Under the nose of a 5 kg model car the steering turns in an open-bottomed bay; this part closes most of that bay, slides over the floor when the car lands, and holds the feet of two 4 mm steel steering posts. Positions are taken rearward from the front axle and sideways from the centreline. The posts stand at 51 and ±21 mm, and their lower ends are 23 mm above the floor. Holes for 3 mm countersunk screws wait at 17 and ±8 mm, and at 99 and ±48 mm, in faces 24 mm above the floor. Cranks sweep around the posts from 27.2 mm up. The bay is 92 mm wide at 93 mm and narrows to about 57 mm at the posts. The steering can push on the posts with 100 N or more at full lock. At least 18 mm of ground clearance must remain. Twelve a year.

The plate is 3 mm thick, from 21 to 24 mm above the floor, which keeps 3 mm more clearance than asked. Its outline follows the bay, 109 mm across at its widest and tapering to 28 mm at the front.

At each post a 9 mm boss rises to 27 mm, 0.2 mm under the cranks. The 4.03 mm hole is reamed in a jig and blind: it stops 2 mm above the underside, so the post stands on the plate, cannot drop out, and has 4 mm of side support.

Two slanting ribs, 3 mm high, stiffen the wide rear part and also stay under the cranks. The four screw heads are countersunk flush, as anything proud would catch on the floor.

PA12 slides well and is tough. Sintering gives bosses and ribs without a mould, and a worn plate is changed with four screws.

The model, in CadQuery:

```python
"""Front skid. x runs forward from midway between the axles, so the front axle is at x = 162; y is sideways from the centreline, z up from the floor."""

import cadquery as cq

WHEELBASE = 324
BELLY_Z = 24
SKID_T = 3
FOOT_SCREW = (17, 8)
SKID_SCREW = (63, 48)
CLEAR = 3.2
SUNK_HEAD = (6.72, 90)  # diameter, angle
PLAY = 0.2
REAMED = 0.03
CRANK_X = 111
CRANK_Y = 21
POST_D = 4
POST_SEAT = POST_D + REAMED
HORN_Z = 27.2


def pair(a, b):
    """A place and its mirror image in the second coordinate."""
    return [(a, b), (a, -b)]


# Plate, with its corners rounded in pairs
plan = [(46, 52), (70, 54.5), (CRANK_X, 29), (140, 15), (160, 14)]
skid = (
    cq.Workplane("XY", origin=(0, 0, BELLY_Z - SKID_T))
    .polyline(plan + [(x, -y) for x, y in reversed(plan)])
    .close()
    .extrude(SKID_T)
)
for corner_x, radius in [(46, 4), (70, 8), (CRANK_X, 30), (160, 4)]:
    skid = (
        skid.edges("|Z")
        .filter(lambda e: abs(e.Center().x - corner_x) < 0.01)
        .fillet(radius)
    )

# Rib and crank post boss on each side
top = HORN_Z - PLAY
raised = (
    cq.Workplane("XY", origin=(0, 0, BELLY_Z))
    .polyline([(76, 49), (104, 32.8), (104, 30), (76, 46.2)])
    .close()
    .moveTo(CRANK_X, CRANK_Y)
    .circle(9 / 2)
    .extrude(top - BELLY_Z)
)
skid = skid.union(raised).union(raised.mirror("XZ"))

# Post seats, 1 deep into the plate
skid = (
    skid.faces(">Z")
    .workplane(origin=(0, 0, 0))
    .pushPoints(pair(CRANK_X, CRANK_Y))
    .hole(POST_SEAT, top - (BELLY_Z - 1))
)

# Through holes for countersunk screws that go in from below
skid = (
    skid.faces("<Z")
    .workplane(origin=(0, 0, 0))
    .pushPoints([*pair(*SKID_SCREW), *pair(WHEELBASE / 2 - FOOT_SCREW[0], FOOT_SCREW[1])])
    .cskHole(CLEAR, *SUNK_HEAD)
)

result = skid
```
